One shaft carries the rotor, brake hub and encoder of a servo motor. Stations are in mm behind the mounting face.

- Output: 14 h6 from −30 to −5; keyway 5 wide, 3 deep, 22 long, centred at −18; M5 thread in the end.
- Seal lips: on 15 diameter near 0, on 11 near 173.
- Bearings: 15 bore at 8 to 19, held both ways, with a circlip in front; 12 bore at 96.5 to 106.5.
- Rotor cores: 17 bore, pressed on from 35.5 to 91.5, key 5 × 5 × 56. A 1.9 mm ring lies at each end.
- Brake hub: 12 bore, 127.5 to 139.5, key 4 × 4 × 10, a circlip at each side.
- Encoder hub: 8 bore, 16.5 deep, seated at 181, drawn on by an M4 screw.
- Loads: 200 N radial at −18; 2.9 N m; 4,500 rpm.
- 20,000 a year.

The diameters fall from one collar toward both ends, so every part slides on from its own side. The 20 mm collar, from 19 to 33.6, stops the front bearing on one face and the rotor's first ring on the other.

C45 bar is turned, milled for three keys, induction-hardened under both seal lips, then ground between centres, so that all seats share one axis. Reliefs 0.2 deep let the wheel run out at the shoulders of both bearings and the rotor. Unhardened, the steel is soft, about 200 HB, and both seal lips would wear grooves in it and leak. From −4 to 5 and from 170 to 177 it is therefore hardened to at least 45 HRC, at least 0.5 deep after grinding. The grinding comes last because it also takes off the hardening's scale and distortion. The bearing seats are 0.01 over size and the core seat 0.025, for press fits. Both hubs get 0.03 of play.

Bending peaks at the relief under the front bearing's rear edge, 14.6 in diameter: about 6 N m there makes 20 MPa, low for this steel.

The tail is 0.5 shorter than the encoder hub's bore is deep. The hub therefore seats on the shoulder at 181 and not on the shaft's end.

CAD program (CadQuery, mm):

```python
"""Shaft."""

from math import radians, tan
import cadquery as cq

LEAD_IN = 0.5
TAP_DRILL = {2: 1.6, 2.5: 2.05, 3: 2.5, 4: 3.3, 5: 4.2, 12: 10.5}
DRILL_POINT = 140
FRONT_BEARING = (15, 35, 11)
REAR_BEARING = (12, 32, 10)
DUST_SEAL = (11, 17, 4)  # lip seal between brake and encoder
CLIP_15, CLIP_12 = (14.3, 3.6, 2.2), (11.5, 3.3, 1.8)  # DIN 471: groove, lug, back
CLIP_T, CLIP_PLAY = 1, 0.1
FRONT_L = 35.5
FRONT_BEARING_Z = 8
FRONT_BEARING_END = FRONT_BEARING_Z + FRONT_BEARING[2]
STACK_L = 56
CORE_BORE = 17
CORE_L = STACK_L / 2
CORE_KEY_W = 5
CORE_KEY_L = 2 * CORE_L
CORE_KEY_SHAFT = 3
BALANCE_T = 1.9
REAR_L = 20.5
REAR_BEARING_Z = 5
HOUSING_L = 58
HOUSING_FLOOR = 55
COVER_SPIGOT_H = 3.2
POST_H = 7
BRAKE_L = 22
BRAKE_GAP = 0.2  # between ground faces; the coil draws the armature in up to the wear limit of 0.3, also when hot and with 10% less voltage
ARMATURE_T = 4.5
HUB_L = 12
HUB_BORE = 12
HUB_ROOM = 0.8
KEY_W = 4
KEY_L = 10
KEY_SHAFT = 2.5
FLEX_T = 0.3
ENCODER_HUB_Z = 0.5
ENCODER_HUB_BORE = 8
ENCODER_HUB_DEPTH = 16.5
REAR_AT = FRONT_L + STACK_L
HOUSING_AT = REAR_AT + REAR_L
BRAKE_AT = HOUSING_AT + HOUSING_FLOOR - BRAKE_L
ARMATURE_AT = BRAKE_AT - BRAKE_GAP - ARMATURE_T
HUB_AT = ARMATURE_AT - HUB_ROOM - HUB_L
FLEX_AT = HOUSING_AT + HOUSING_L + COVER_SPIGOT_H + POST_H
ENCODER_AT = FLEX_AT + FLEX_T
SHAFT_OUT, OUTPUT_D, OUTPUT_L = 30, 14, 25  # output end 14 h6 x 25
KEYWAY_W, KEYWAY_DEPTH, KEYWAY_L, KEYWAY_AT = 5, 3, 22, -18  # DIN 6885, for a 5 x 5 key
SHAFT_COLLAR_D, TAIL_D = 20, DUST_SEAL[0]
BEARING_GRIP, CORE_GRIP, SLIP = 0.01, 0.025, 0.03  # interference of bearings and cores, play of slip fits
RELIEF_W, RELIEF_DEPTH = 1.1, 0.2  # grinding reliefs
SHAFT_END = ENCODER_AT + ENCODER_HUB_Z + ENCODER_HUB_DEPTH - 0.5
SHAFT_STEPS = [  # diameter, and the station where it ends
    (OUTPUT_D, OUTPUT_L - SHAFT_OUT),
    (FRONT_BEARING[0] + BEARING_GRIP, FRONT_BEARING_END),  # induction-hardened from -4 to 5 for the shaft seal, 45 HRC or more
    (SHAFT_COLLAR_D, FRONT_L - BALANCE_T),
    (CORE_BORE + CORE_GRIP, REAR_AT + REAR_BEARING_Z),
    (REAR_BEARING[0] + BEARING_GRIP, HOUSING_AT - 4),
    (HUB_BORE - SLIP, HUB_AT + HUB_L + 3),
    (TAIL_D, ENCODER_AT + ENCODER_HUB_Z),  # likewise from 170 to 177 for the dust seal
    (ENCODER_HUB_BORE - SLIP, SHAFT_END),
]
SHAFT_GROOVES = [  # floor diameter, start and width: three circlips and three reliefs
    (CLIP_15[0], FRONT_BEARING_Z - CLIP_T - CLIP_PLAY, CLIP_T + CLIP_PLAY),
    (CLIP_12[0], HUB_AT - CLIP_T - CLIP_PLAY, CLIP_T + CLIP_PLAY),
    (CLIP_12[0], HUB_AT + HUB_L, CLIP_T + CLIP_PLAY),
    (FRONT_BEARING[0] - 2 * RELIEF_DEPTH, FRONT_BEARING_END - RELIEF_W, RELIEF_W),
    (CORE_BORE - 2 * RELIEF_DEPTH, FRONT_L - BALANCE_T, RELIEF_W),
    (REAR_BEARING[0] - 2 * RELIEF_DEPTH, REAR_AT + REAR_BEARING_Z, RELIEF_W),
]
KEYWAYS = [  # width, length, height of the floor, and station
    (KEYWAY_W, KEYWAY_L, OUTPUT_D / 2 - KEYWAY_DEPTH, KEYWAY_AT),
    (CORE_KEY_W, CORE_KEY_L, CORE_BORE / 2 - CORE_KEY_SHAFT, FRONT_L + CORE_L),
    (KEY_W, KEY_L, HUB_BORE / 2 - KEY_SHAFT, HUB_AT + HUB_L / 2),
]
FRONT_TAP, REAR_TAP = (5, 12, 15), (4, 11, 14)  # centre holes: thread, its depth, drilled depth
CENTRE_CONE = 0.7  # width of the 60 degree centre round each tapped hole


def slope(angle):
    return tan(radians(angle))


def turned(corners):
    """A round feature, from corners (r, z) of half its section."""
    return cq.Workplane("XZ").polyline(corners).close().revolve(360, (0, 0, 0), (0, 1, 0))


def tapped(m, thread, drilled):
    """A tapped centre hole that goes down from z = 0, with its cone and the drill's point."""
    r, drill_r = m / 2, TAP_DRILL[m] / 2
    return turned([
        (0, 0),
        (r + CENTRE_CONE, 0),
        (r, -CENTRE_CONE / slope(30)),
        (r, -thread),
        (drill_r, -thread),
        (drill_r, -drilled),
        (0, -drilled - drill_r / slope(DRILL_POINT / 2)),
    ])


def shaft_profile(steps=SHAFT_STEPS):
    """The shaft's outline from its output end to its tail; each step is chamfered."""
    r = steps[0][0] / 2
    corners = [(r - LEAD_IN, -SHAFT_OUT), (r, LEAD_IN - SHAFT_OUT)]
    for (d, z), (after, _) in zip(steps, steps[1:]):
        r, step = d / 2, (after - d) / 2
        if abs(step) < 2 * LEAD_IN:  # a small step is a lead-in cone
            corners += [(r, z), (r + step, z + 2 * LEAD_IN)]
        elif step > 0:
            corners += [(r, z), (r + step - 0.3, z), (r + step, z + 0.3)]
        else:
            corners += [(r, z - 0.6), (r - 0.3, z), (r + step, z)]
    r = steps[-1][0] / 2
    return corners + [(r, SHAFT_END - LEAD_IN), (r - LEAD_IN, SHAFT_END)]


shaft = turned([(0, -SHAFT_OUT), *shaft_profile(), (0, SHAFT_END)])

for floor, z, width in SHAFT_GROOVES:
    groove = cq.Workplane("XY", origin=(0, 0, z)).circle(SHAFT_COLLAR_D).circle(floor / 2).extrude(width)
    shaft = shaft.cut(groove)

shaft = shaft.cut(tapped(*FRONT_TAP).rotate((0, 0, 0), (1, 0, 0), 180).translate((0, 0, -SHAFT_OUT)))
shaft = shaft.cut(tapped(*REAR_TAP).translate((0, 0, SHAFT_END)))

for width, length, floor, z in KEYWAYS:
    seat = cq.Plane(origin=(0, floor, z), xDir=(0, 0, 1), normal=(0, 1, 0))
    shaft = shaft.cut(cq.Workplane(seat).slot2D(length, width).extrude(width))

result = shaft
```
